- What a technician grabs, gloved, to pull a small fan module out of a running switch.
- Mounts on a flat, perforated steel face that blows warm air outward; don't cover its holes.
- Solid areas for mounting, measured from the face's handle centre: 10.4 mm wide, from 13.8 to 19.3 mm above and below.
- Each has a 2.4 mm hole, 16.4 mm from that centre. Thread-forming screws of 2 mm come through from behind and stand 5.7 mm out of the face.
- Room: 19 mm out from the face.
- Finger clearance: at least 12 mm.
- Pull: 100 N straight out.
- UL 94 V-0, 45 °C room.
- 60,000 a year.

Two small seats, one above the other, suggest an upright U with a leg on each. It is injection moulded in PA6-GF30 V0, which is stiff enough for a thin bar.

The handle stands out 16 and the bar is 2.4 thick, leaving 13.6 for the finger. The bar spans 28.4 between legs 4.2 thick, so its ends are nearly fixed: 100 x 28.4 / 8 = 355 N mm, about 61 MPa on a section of 6.1 x 2.4.

The feet are 8.6 wide and 37 apart over their outsides, so they stay on the solid areas. From there the width tapers to 5.9 at the grip, and the legs lean in by 2° outside. These tapers are also the draft, as the mould opens along the pull.

Pilot holes of 1.65 are cored 6.8 deep, 1.1 past the screws' tips, with at least 1 of wall round them.

CAD program (CadQuery, mm):

```python
"""Handle. Stands on z = 0, its length along y."""

import math
import cadquery as cq

CELL = 3.8
CELL_PITCH = 4.75
CELLS = 8
FIELD = (CELLS - 1) * CELL_PITCH + CELL
REACH, ROOT_W, GRIP_W, LEG, BAR = 16, 8.6, 5.9, 4.2, 2.4
HANDLE_R, FINGER_R, EDGE_R, LEG_DRAFT = 5, 3, 0.4, 2
HANDLE_PITCH = 32.8
PILOT = 1.65
PILOT_DEPTH = 6.8
DRAFT = 0.6


def slope(degrees):
    return math.tan(math.radians(degrees))


def mirrored(points):
    """A whole outline from its right half."""
    return points + [(-x, y) for x, y in reversed(points)]


def finger_room():
    inner, room = FIELD / 2 - LEG, REACH - BAR
    return (
        cq.Workplane("YZ")
        .workplane(offset=-ROOT_W)
        .polyline(mirrored([(inner, 0), (inner - room * slope(DRAFT), room)]))
        .close()
        .extrude(2 * ROOT_W)
        .edges("|X and >Z")
        .fillet(FINGER_R)
    )


def handle_outside():
    side = (
        cq.Workplane("YZ")
        .workplane(offset=-ROOT_W)
        .polyline(mirrored([(FIELD / 2, 0), (FIELD / 2 - REACH * slope(LEG_DRAFT), REACH)]))
        .close()
        .extrude(2 * ROOT_W)
        .edges("|X and >Z")
        .fillet(HANDLE_R)
    )
    section = (
        cq.Workplane("XZ")
        .workplane(offset=-FIELD)
        .polyline(mirrored([(ROOT_W / 2, 0), (GRIP_W / 2, REACH)]))
        .close()
        .extrude(2 * FIELD)
    )
    bow = side.intersect(section)
    return bow.faces("<X or >X").edges("not <Z").fillet(EDGE_R)


pilots = (
    cq.Workplane("XY")
    .pushPoints([(0, -HANDLE_PITCH / 2), (0, HANDLE_PITCH / 2)])
    .circle(PILOT / 2)
    .extrude(PILOT_DEPTH)
)

result = handle_outside().cut(finger_room()).cut(pilots)
```
